Datum: the table under a toy remote, 32.7 behind its tip; x to the tip, z up, mm.

- Upper half of a handset that looks like a wedge of cheese, 16 high.
- Lower half: meets it at z 7.5, 54.9 long, 54 wide, corners 5.7, with a lip 0.9 high set 1.15 in.
- Screws from below, 1.7 x 6, heads at z 8.6: (22.6, 0), through the board, and (-12.8, ±20).
- Board z 9.6 to 10.4; key mat on it to z 11.0. Both have holes at (-4, 3.2) and (8.5, -5.3), over hollow posts of the lower half.
- Two rockers, 21.6 and 18.7 long, pivots z 13.3 at (4.7, 6.4) and (-1.3, -6.3), lying at -28° and 63°; 1.4 trunnions, tilt ±7°, fitted from below.
- 3 mm lamp upright at (17.5, 0); 3 mm emitter along x at z 7.5; switch knob through the +y flank at (12.0, 14.4), z 8.35 to 9.45, under the board; it is 1.3 wide and slides 1.6 along the flank.
- Cell bay of the lower half, centred on (-13, 0), up to z 14.25. Its door's screw runs in an M1.6 nut at (-13, 13.15), z 5.6 to 6.9, in a pocket open upward at z 7.2; the upper half keeps the nut in. A cell contact's tag, 2.4 wide, reaches over the nut to y 13.5, at z 13.
- 200,000 yearly.

Rockers, mat and board all go in from below, so the shell can be one straight-pull ABS moulding with its posts, pegs and forks hanging from its roof.

- The wall is 1.4 mm, but 1.2 mm behind the bites and 0.8 mm under the deepest dimples. The flanks lean in 11°, which looks like cheese and frees the part from the tool. Bites and dimples are sunk from above for the same reason.
- The rockers' openings follow their outlines with 0.3 mm all round. Forks open downward take the trunnions.
- Two posts press on the mat at z 10.95, a squeeze of 0.05 mm. Pegs of 1.35 mm run on through mat and board into the lower half's posts, so they locate the whole stack.
- The emitter's hole and the knob's slot open at the seam, which avoids slides.
- A 1.0 mm rim closes outside the lip with 0.15 mm of play.
- The screw bosses are 3.4 mm, and the front one also clamps the board.
- A 2.2 mm post at (-13, 15.05) comes down to z 7.35, 0.15 mm above the pocket of the door's nut, and shuts the nut in. Without it the nut could be pushed out, and the door would no longer lock the cells away from a child.

The part in build123d (millimetres):

```python
"""Remote top."""

import math
from build123d import *

DRAFT = 0.7
RIB = 1.0
LEAD_IN = 0.3  # on the pegs' tips
PILOT_D = 1.35
PILOT_DEPTH = 5.5
BOSS_D = 3.4
PEG_D = 1.4
POST_D = 3.0
BOARD_T = 0.8
BAY_L = 19
TAB_D = 5.3
NUT_BOSS_TOP = 7.2
TIP_X, CORNER_AT, CORNER_R, BACK_X = 27, (-13, 21.3), 5.7, -22.2
REMOTE_H = 16
SEAM = 7.5
TOP_LEAN = 11
TOP_EDGE_R = 3.6
CASE_T = 1.4
RIM_T = 1
LIP_H = 0.9
LIP_GAP = 0.15
FLANK = math.degrees(math.atan2(CORNER_AT[1], TIP_X - CORNER_AT[0]))
BITES = [(-20.8, -8.5, 18.6, 5.4), (4.8, 18.9, 17.6, 6)]
DIMPLES = [(-14, 1.2, 17.7, 2.3), (19, -8, 17.9, 2.8), (-6.5, -22.1, 17.7, 2.7), (17.8, 9.9, 17.4, 2.9), (-16, 14.5, 19, 3.6), (-16, -15.5, 19.2, 3.4)]
LAMP_X = 17.5
LED_HOLE_D = 3.1
DRIVE_ROCKER = dict(at=(4.7, 6.4, -28), lobes=[(6.3, 0, 4.5, 4), (0, 1, 3.8, 2), (-6.3, 0, 4.5, 3), (0, 1, 3.8, 3)], reach=(-4.1, 6.3),
                    dimples=[(6, 0), (-5.6, 0.4)])
STEER_ROCKER = dict(at=(-1.3, -6.3, 63), lobes=[(4.9, 0, 4.5, 1.4), (-4.9, 0, 4.4, 15)], reach=(-5.4, 3.5), dimples=[(-1.8, -0.4)])
ROCKER_GAP = 0.3
PIVOT_Z = 13.3
TRUNNION_D = 1.4
REMOTE_BOARD_Z = 9.6
REMOTE_BOARD_INSET = 2.4
MAT_Z = REMOTE_BOARD_Z + BOARD_T
MAT_T = 0.6
REMOTE_PEGS = [(-4, 3.2), (8.5, -5.3)]
REMOTE_SCREWS = [(22.6, 0), (-12.8, 20), (-12.8, -20)]
REMOTE_BAY_X = -13
REMOTE_TAB = (90, BAY_L / 2)
NUT_POST_D, NUT_POST_OUT = 2.2, 1.9  # over the outer corner of the door's nut, clear of the contact's tag
CHANNEL_ALONG, CHANNEL_SLOT = 20, 4.2
CHANNEL_INSET = 0.8
UP = (Align.CENTER, Align.CENTER, Align.MIN)


def slope(height, angle=DRAFT):
    return abs(height) * math.tan(math.radians(angle))


def boss(places, d, root, end, mode=Mode.ADD, tip=0, mouth=0):
    """Drafted round bosses or cored holes, d across at the free end. tip chamfers that end, and mouth flares the root."""
    way, wide = math.copysign(1, end - root), d / 2 + slope(end - root)
    levels = [(wide + mouth, root), (wide, root + way * mouth), (d / 2, end - way * tip), (d / 2 - tip, end)]
    with BuildSketch(Plane.XZ) as section:
        Polygon(*[(0, root), *dict.fromkeys(levels), (0, end)][::int(way)], align=None)
    with BuildPart() as one:
        revolve(section.sketch, Axis.Z)
    with Locations(*places):
        return add(one.part, mode=mode)


def tab_at(tab):
    way, edge = tab
    return Rot(0, 0, way) * Pos(edge + RIB + TAB_D / 2, 0)


REMOTE_BAY = Pos(REMOTE_BAY_X, 0, 0)
ROCKERS = (DRIVE_ROCKER, STEER_ROCKER)
CHANNEL = Pos(TIP_X, 0, REMOTE_BOARD_Z) * Rot(0, 0, -FLANK) * Pos(-CHANNEL_ALONG, CORNER_R - REMOTE_BOARD_INSET - CHANNEL_INSET)


def pivot(rocker):
    x, y, way = rocker["at"]
    return Location((x, y, PIVOT_Z), (0, 0, way))


def wedge(inset):
    """The outline at the seam, drawn in by inset: two straight flanks, a bowed back and three round corners."""
    x, y = CORNER_AT
    with BuildSketch() as outline:
        with BuildLine():
            Polyline((x, y), (TIP_X, 0), (x, -y))
            ThreePointArc((x, -y), (BACK_X + CORNER_R, 0), (x, y))
        make_face()
        offset(amount=CORNER_R - inset)
    return outline.sketch


def upper_body(inset):
    """The top half's outside, or with inset the room in it."""
    with BuildPart() as p:
        extrude(Pos(0, 0, SEAM) * wedge(inset), REMOTE_H - SEAM - inset, dir=(0, 0, 1), taper=TOP_LEAN)
        fillet(p.faces().sort_by(Axis.Z)[-1].edges(), TOP_EDGE_R - inset)
    return p.part


def balls(holes, grow, mode):
    for x, y, z, r in holes:
        with Locations((x, y, z)):
            Sphere(r + grow, rotation=(90, 0, 0), mode=mode)


def lobed(rocker, grow):
    """A rocker's outline: round lobes, each running into the next through a hollow arc."""
    lobes = [(Vector(x, y), r + grow, blend - grow) for x, y, r, blend in rocker["lobes"]]
    hollows = []
    for (a, ra, blend), (b, rb, _) in zip(lobes, lobes[1:] + lobes[:1]):
        span = (b - a).length
        angle = math.degrees(math.acos(((ra + blend) ** 2 + span ** 2 - (rb + blend) ** 2) / (2 * (ra + blend) * span)))
        centre = a + (b - a).normalized().rotate(Axis.Z, -angle) * (ra + blend)
        hollows.append((a + (centre - a).normalized() * ra, b + (centre - b).normalized() * rb, blend))
    with BuildSketch() as outline:
        with BuildLine():
            for (start, end, blend), (following, _, _) in zip(hollows, hollows[1:] + hollows[:1]):
                waist = RadiusArc(start, end, blend)
                TangentArc(end, following, tangent=waist % 1)
        make_face()
    return outline.sketch


def top_openings():
    """What passes through the top half from above."""
    with BuildPart() as p:
        for rocker in ROCKERS:
            extrude(pivot(rocker) * Pos(0, 0, -2) * lobed(rocker, ROCKER_GAP), 6)
        boss([(LAMP_X, 0)], LED_HOLE_D, REMOTE_H - 3, REMOTE_H + 1)
    return p.part


def emitter_hole(mode=Mode.SUBTRACT):
    with Locations((TIP_X + CORNER_R, 0, SEAM)):
        Cylinder(LED_HOLE_D / 2, 5, rotation=(0, 90, 0), mode=mode)


def channel_slot(mode=Mode.SUBTRACT):
    with Locations(CHANNEL):
        Box(CHANNEL_SLOT, 5, REMOTE_BOARD_Z - SEAM, align=(Align.CENTER, Align.MIN, Align.MAX), mode=mode)


ceiling = REMOTE_H - CASE_T
with BuildPart() as room:
    add(upper_body(CASE_T))
    balls(BITES, CASE_T - 0.2, Mode.SUBTRACT)
    boss(REMOTE_SCREWS[:1], BOSS_D, ceiling, MAT_Z, Mode.SUBTRACT)
    boss(REMOTE_SCREWS[1:], BOSS_D, ceiling, REMOTE_BOARD_Z, Mode.SUBTRACT)
    boss(REMOTE_PEGS, POST_D - 0.4, ceiling, MAT_Z + MAT_T - 0.05, Mode.SUBTRACT)
    boss(REMOTE_PEGS, PEG_D - 0.05, MAT_Z + MAT_T, REMOTE_BOARD_Z - 1, Mode.SUBTRACT, tip=LEAD_IN)
    for rocker in ROCKERS:  # a forked bearing at each trunnion
        with Locations(pivot(rocker)), Locations(*[(0, y - math.copysign(0.5, y), -0.6) for y in rocker["reach"]]):
            Box(TRUNNION_D + 2 * RIB - 0.1, 2.4, 2, align=UP, mode=Mode.SUBTRACT)
with BuildPart() as p:
    add(upper_body(0))
    chamfer(p.faces().sort_by(Axis.Z)[0].edges(), 0.15)
    balls(BITES + DIMPLES, 0, Mode.SUBTRACT)
    add(room.part, mode=Mode.SUBTRACT)
    extrude(Pos(0, 0, SEAM) * wedge(RIM_T), LIP_H + 0.2, dir=(0, 0, 1), taper=TOP_LEAN, mode=Mode.SUBTRACT)
    boss([tuple((REMOTE_BAY * tab_at(REMOTE_TAB) * Pos(NUT_POST_OUT, 0)).position)[:2]], NUT_POST_D, ceiling, NUT_BOSS_TOP + LIP_GAP)
    add(top_openings(), mode=Mode.SUBTRACT)
    for rocker in ROCKERS:
        with BuildSketch(Plane(pivot(rocker) * Pos(0, rocker["reach"][1] + 0.1) * Rot(90, 0, 0))):
            with Locations((0, -0.5)):
                SlotCenterToCenter(1, TRUNNION_D + 0.1, rotation=90)
        extrude(amount=rocker["reach"][1] - rocker["reach"][0] + 0.9, mode=Mode.SUBTRACT)
    boss(REMOTE_SCREWS, PILOT_D - 0.1, REMOTE_BOARD_Z, REMOTE_BOARD_Z + PILOT_DEPTH, Mode.SUBTRACT)
    emitter_hole()
    channel_slot()

result = p.part
```
